Each flank of an underride robot has a stop button near the floor. It needs a recess that holds the button and closes the body behind it. Heights are from the ground; x is measured outward from the centre line.

- Button: 22 mm shank, 40 mm head whose top stands 39 mm off its seat, axis at height 82 mm.
- The head may not pass x 345, the robot's widest point, but must stand proud of the cover at x 330.
- The outer walls have their inner faces at x 321 and leave a gap 90 mm wide, centred on the button.
- Frame floor: top at 40 mm. Shelf above: underside at 104 mm.
- Hands press and pull the button, sometimes hard.
- Two per robot, 200 a year.

A U of 3 mm sheet does the whole job: the back holds the button and the legs close the sides. The floor and the shelf close it below and above, so it needs only two bends. S235 bends and welds well.

The seat lies at x 302. The head then ends at x 341, which is 11 mm proud of the cover and 4 mm inside the robot's widest point.

Inside, the U is 90 mm wide, the same as the gap in the walls, and leaves 25 mm for fingers on each side of the head. Its legs are 19 mm deep and end against the backs of the walls; its foot is welded to the floor. The height of 64 mm fills the space between floor and shelf. A 22.3 mm hole, 42 mm above the lower edge, takes the shank.

The model, in build123d:

```python
"""Stop niche. The origin lies on the frame floor's top, 40 above the ground, under the button's axis and at its seat, 302 from the centre line; x points outward, z up."""

from build123d import *

SKIN = 3
SKIN_X = 330
SLOT_TOP = 104
NICHE_W = 90
NICHE_X = 302
NICHE_STOP_Z = 82
FLOOR_Z = 30
FLOOR_T = 10
WALL = 6
FLOOR_TOP = FLOOR_Z + FLOOR_T
WALL_X = SKIN_X - SKIN - WALL
BUTTON_HOLE = 22.3
CUT = Mode.SUBTRACT


def outline(points, radius=0):
    """A polygon of (x, y) or (x, y, corner radius)."""
    area = sum(a[0] * b[1] - a[1] * b[0] for a, b in zip(points, points[1:] + points[:1]))
    with BuildSketch() as sketch:
        Polygon(*[p[:2] for p in (points if area > 0 else points[::-1])], align=None)
        radii = [p[2] if len(p) > 2 else radius for p in points]
        for r in set(radii) - {0}:
            fillet([sketch.vertices().sort_by_distance((*p[:2], 0))[0] for p, q in zip(points, radii) if q == r], r)
    return sketch.sketch


def holes(points, d):
    with BuildSketch() as sketch:
        with Locations(*points):
            Circle(d / 2)
    return sketch.sketch


def folded(points, t, radius):
    """The section of a sheet whose outer face runs through the points and bends to the left."""
    points = [Vector(p) for p in points]
    left = [Vector(0, 0, 1).cross((b - a).normalized()) for a, b in zip(points, points[1:])]
    shifts = [left[0], *((a + b) / (1 + a.dot(b)) for a, b in zip(left, left[1:])), left[-1]]
    bent = [0 < k < len(points) - 1 for k in range(len(points))]
    outer = [(p.X, p.Y, (radius + t) * b) for p, b in zip(points, bent)]
    inner = [((p + s * t).X, (p + s * t).Y, radius * b) for p, s, b in zip(points, shifts, bent)]
    return outline(outer + inner[::-1])


half, deep = NICHE_W / 2 + SKIN, WALL_X - NICHE_X
with BuildPart() as niche:
    extrude(folded([(deep, half), (-SKIN, half), (-SKIN, -half), (deep, -half)], SKIN, SKIN), amount=SLOT_TOP - FLOOR_TOP)
    with BuildSketch(Plane.YZ):
        add(holes([(0, NICHE_STOP_Z - FLOOR_TOP)], BUTTON_HOLE))
    extrude(amount=-SKIN, mode=CUT)

result = niche.part
```
